- Closes the gear case of a short moving arm, and carries the inner end of the hinge at its tip. One design for left and right; 2,000 a year.
- Datum: the main hinge's axis, and the seam with the case. The case's outline is 37.4 mm round at the main hinge, 21.5 mm wide, and 26 mm round at the tip hinge, 53.9 mm away.
- Main hinge: an 11.4 mm boss passes through. A fixed cheek lies 2.7 mm above the seam.
- Four gear pins, at 9.8, 19.6, 29.4 and 39.2 mm, end 1.5 mm above the seam in metal rings 5 mm across and 1.6 mm long.
- The case has eight weld sockets, 2 mm across and 2.6 mm deep: six at 14.7, 24.5 and 34.3 mm, 7.2 mm to each side, and two 7.5 mm behind the main hinge, 13.5 mm to each side.
- Tip hinge: a lever with a 22.4 mm hub swings between 0.3 and 4.6 mm above the seam, and its leg points 18 to 108° off the line to the tip, to one side on the left arm and to the other on the right. Its 4 mm axle ends at 7.3 mm.
- Axle load 360 N, shared with the case. The gears are never serviced.

Lid and hinge cheek are one moulding in glass-filled nylon; a separate cheek would need screws where there is no room.

The lid is 2.4 mm thick, so it passes under the fixed cheek with 0.3 mm to spare and still has 0.8 mm behind the rings' seats. An 11.6 mm hole runs on the main hinge's boss.

Toward the tip the lid climbs a ramp to a cheek 3.5 mm thick, whose face lies 4.9 mm above the seam, 0.3 mm over the lever. From 7.4 mm behind the tip axis outward, all between is open for the lever's swing. The axle stands 2.4 mm deep in the cheek. The gear that loads it sits nearer the case, which takes more than half of the 360 N; even half, 180 N over 4 × 2.4 mm, is 19 MPa in the cheek.

The ramp would be a thick lump and sink, so it is cored from below. As nobody opens the case, eight studs are welded into it by ultrasound. They are 0.3 mm thicker than their sockets, and melt in until the seam closes.

The model, in build123d:

```python
"""Swing cover. Lid of the swing arm, with the tip hinge's inner cheek.
x runs from the main hinge's axis to the tip, and z up from a level 11.3 mm below the seam."""

import math
from itertools import accumulate
from build123d import *

DRAFT = 1
MODULE = 0.7
WHEEL_TEETH, IDLER_TEETH, PINION_TEETH = 45, 24, 15
SUN_TEETH, LEVER_TEETH = 14, 28
FIXED_TRAIN = (WHEEL_TEETH, *[IDLER_TEETH] * 4, PINION_TEETH)
SWING_TRAIN = (*[SUN_TEETH] * 5, LEVER_TEETH)
FIXED_AXES, SWING_AXES = ([0, *accumulate(MODULE * (a + b) / 2 for a, b in zip(train, train[1:]))] for train in (FIXED_TRAIN, SWING_TRAIN))
SWING_LENGTH = SWING_AXES[-1]
GEAR_WIDTH = 3
END_PLAY = 0.2
BIG_PIN = 4
SMALL_PIN = 3
SMALL_RING = 5
LEVER_AXLE_LENGTH = 12
LEAD_IN = 0.3
ARM_WALL, LID_THICK, SKIN, LID_SEAT, LAYER_GAP = 2.1, 2.4, 0.8, 1.6, 0.3
FIXED_SEAM = ARM_WALL + GEAR_WIDTH + 2 * END_PLAY
FIXED_THICK = FIXED_SEAM + LID_THICK
SWING_FACE = FIXED_SEAM + LAYER_GAP
SWING_SEAM, SWING_BACK = SWING_FACE + FIXED_SEAM, SWING_FACE + FIXED_THICK
LEVER_BACK = 15.9
SMALL_CHEEK, SMALL_HINGE_THICK, LEVER_GATE = LEVER_BACK + LAYER_GAP, 19.7, 7.4
SMALL_HINGE_D = 26
SWING_HUB_D = 37.4
LEVER_HUB_D = 22.4
CHEEK_BOSS_D = 11.4
SWING_WIDTH = 21.5
ARM_EDGE = 1
ARM_BLEND = 0.5
SMALL_RAMP = (13.8, 18.5)
WELD_SHEAR = 0.15
ARM_STUD = (2, 2)
SWING_WELDS = [*(((a + b) / 2, way * 7.2) for a, b in zip(SWING_AXES[1:-2], SWING_AXES[2:]) for way in (-1, 1)), (-7.5, 13.5), (-7.5, -13.5)]
CENTRED_ON = (Align.CENTER, Align.CENTER, Align.MIN)


def outline(corners):
    """A face through corners (x, y) or (x, y, radius)."""
    face = Face(Wire.make_polygon([corner[:2] for corner in corners]))
    for x, y, radius in (corner for corner in corners if len(corner) > 2):
        face = face.fillet_2d(radius, [face.vertices().sort_by_distance((x, y, 0))[0]])
    return face if face.normal_at().Z > 0 else -face


def prism(face, start, end, plane=Plane.XY):
    """The face drawn from one level of the plane to another."""
    return Solid.extrude(plane.offset(start) * face, plane.z_dir * (end - start))


def drafted(face, start, end, taper=DRAFT):
    """The same along Z, narrowing on the way."""
    solid = prism(face, start, end)
    walls = [wall for wall in solid.faces() if wall.bounding_box().size.Z > abs(end - start) / 2]
    return solid.draft(walls, Plane((0, 0, start), z_dir=(0, 0, end - start)), taper)


def spigot(diameter, start, end, lead_in=LEAD_IN):
    """A round along Z from one level to another, where it has its lead-in."""
    with BuildPart() as stub:
        with BuildSketch(Plane.XY.offset(start)):
            Circle(diameter / 2)
        extrude(amount=end - start)
        chamfer(stub.faces().sort_by(Axis.Z)[-1 if end > start else 0].edges(), lead_in)
    return stub.part


def weld_stud(size, seam):
    """Thicker than its socket, down which it is welded in shear until the seam's faces meet; so the weld takes nothing from the room inside."""
    return spigot(size[0] + 2 * WELD_SHEAR, seam, seam - size[1])


def bone(first_d, width, length, second_d):
    """Two rounds joined by a strip."""
    half = width / 2
    start, end = math.sqrt(first_d**2 / 4 - half**2), length - math.sqrt(second_d**2 / 4 - half**2)
    face = Face(Wire([Edge.make_three_point_arc((start, half), (-first_d / 2, 0), (start, -half)), Edge.make_line((start, -half), (end, -half)),
                      Edge.make_three_point_arc((end, -half), (length + second_d / 2, 0), (end, half)), Edge.make_line((end, half), (start, half))]))
    return face.fillet_2d(ARM_BLEND, [corner for corner in face.vertices() if corner.X < length - 1])


def ramp_cutter(ramp, top, foot, hinge, way):
    """All that stands over a cover, behind the ramp that carries its cheek."""
    x_top, x_foot, far = (hinge + way * reach for reach in (*ramp, 120))
    slope = (x_foot - x_top) / (top - foot)
    return prism(outline([(x_top - slope, top + 1), (x_foot, foot, 2), (far, foot), (far, top + 1)]), -30, 30, Plane.XZ)


with BuildPart() as cover:
    add(drafted(bone(SWING_HUB_D, SWING_WIDTH, SWING_LENGTH, SMALL_HINGE_D), SWING_SEAM, SMALL_HINGE_THICK))
    fillet(cover.faces().sort_by(Axis.Z)[-1].edges(), ARM_EDGE)
    add(ramp_cutter(SMALL_RAMP, SMALL_HINGE_THICK, SWING_BACK, SWING_LENGTH, -1), mode=Mode.SUBTRACT)
    with Locations((SWING_LENGTH, 0, SWING_SEAM)):
        Cone(LEVER_HUB_D / 2 + 0.35, LEVER_HUB_D / 2 + 0.3, SMALL_CHEEK - SWING_SEAM, align=CENTRED_ON, mode=Mode.SUBTRACT)
        Cylinder(BIG_PIN / 2, SWING_FACE + SKIN + LEVER_AXLE_LENGTH + END_PLAY - SWING_SEAM, align=CENTRED_ON, mode=Mode.SUBTRACT)
    gate = outline([(SWING_LENGTH - LEVER_GATE, -15), (SWING_LENGTH + 15, -15), (SWING_LENGTH + 15, 15), (SWING_LENGTH - LEVER_GATE, 15)])
    add(drafted(gate, SWING_SEAM, SMALL_CHEEK), mode=Mode.SUBTRACT)  # the lever's way out
    for way in (-1, 1):  # cores in the ramp
        core = [(SWING_LENGTH - x, way * y) for x, y in ((13, 4.8), (15.4, 4.8), (15, 8.8), (11, 8.8))]
        add(drafted(outline(core), SWING_SEAM, 15, 5), mode=Mode.SUBTRACT)
    add(Pos(SWING_AXES[-2], 0) * drafted(Face(Wire.make_circle(SMALL_PIN / 2 + 0.3)), SWING_SEAM, 15.5, 5), mode=Mode.SUBTRACT)
    with Locations(*SWING_WELDS):
        add(weld_stud(ARM_STUD, SWING_SEAM))
    with Locations((0, 0, SWING_SEAM)):
        Hole(CHEEK_BOSS_D / 2 + 0.1)
        with Locations(*[(x, 0) for x in SWING_AXES[1:-1]]):
            Cylinder(SMALL_RING / 2, LID_SEAT, align=CENTRED_ON, mode=Mode.SUBTRACT)

result = cover.part
```
